The tail of a very light aircraft has two bows of carbon strip as its front edges, one lying flat for the stabiliser and one standing for the fin. Both meet the boom at one place, and this piece joins them there. The datum is the boom's axis in the plane of the bows.

- Boom: 1.7 mm square.
- Strips: 0.8 × 0.4 mm, the 0.4 mm along the boom.
- The stabiliser's bow crosses under the boom without a break, its centre 2.0 mm below the axis.
- The fin's bow ends here. It stands upright on the centre plane, its foot 1.7 mm above the axis.
- The strips are sprung into their curves and push back, with up to about 16 N mm at the fin's foot.
- A housing ends 2.0 mm ahead of the datum.
- 20 a year; the tail's mass must stay low.

Three members cross here in three directions, each with its own small rectangular opening. That suits resin printing: square holes under a millimetre wide come out of the vat as drawn, while a cutter would leave round corners.

The middle is a square collar, 3.0 mm outside and 2.4 mm long, with a 1.8 mm bore. The boom's flats keep the fin upright. The collar reaches 1.2 mm forward and so stays 0.8 mm off the housing.

Above it stands a round post, 2.3 mm thick, with a 0.9 × 0.5 mm socket. The socket runs from the fin bow's foot up to 4.2 mm, so it holds 2.5 mm of strip. 16 N mm there presses on the edges with 6 × 16 / (0.8 × 2.5²) = 19 MPa, which the resin bears.

Below, a block carries a groove that is open downward. The unbroken stabiliser bow is laid in from beneath and glued, flush with the block's underside.

The model, in FreeCAD:

```python
"""Bow collar."""

import FreeCAD as App
import Part
from FreeCAD import Vector

PLAY = 0.05  # glue gap on each side of a strip; also added to the post's radius
WALL = 0.6
GLUE_GAP = 0.1
BOOM_W = 1.7
BOOM_SEAT = BOOM_W + GLUE_GAP
COLLAR, COLLAR_W = BOOM_SEAT + 2 * WALL, 2.4
BOW_W = 0.4
BOW_H = 0.8
STAB_Z = -2.0
EYE_D = 2.2
FIN_BOW_FOOT = 1.7
BOW_SOCKET_TOP = 4.2


def collar(start, end, wall=WALL):
    size = BOOM_SEAT + 2 * wall
    block = Part.makeBox(size, end - start, size, Vector(-size / 2, start, -size / 2))
    middle = (start + end) / 2
    corners = [e for e in block.Edges if abs(e.CenterOfMass.y - middle) < 1e-6]
    return block.makeFillet(wall, corners)


def boom_bore(start, end):
    return Part.makeBox(BOOM_SEAT, end - start, BOOM_SEAT, Vector(-BOOM_SEAT / 2, start, -BOOM_SEAT / 2))


def centred_box(length, width, height, z):
    return Part.makeBox(length, width, height, Vector(-length / 2, -width / 2, z))


part = collar(-COLLAR_W / 2, COLLAR_W / 2)
post = Part.makeCylinder(EYE_D / 2 + PLAY, BOW_SOCKET_TOP)
foot_h = BOW_H / 2 - STAB_Z
foot = centred_box(COLLAR_W, COLLAR_W, foot_h, -foot_h)
part = part.multiFuse([post, foot]).removeSplitter()

# socket of the fin's bow
part = part.cut(centred_box(BOW_H + 2 * PLAY, BOW_W + 2 * PLAY, BOW_SOCKET_TOP, FIN_BOW_FOOT))
# groove of the stabiliser's bow
part = part.cut(centred_box(COLLAR, BOW_W + 2 * PLAY, BOW_H, STAB_Z - BOW_H / 2))
part = part.cut(boom_bore(-COLLAR_W / 2, COLLAR_W / 2))

result = part.removeSplitter()
Part.show(result)
```
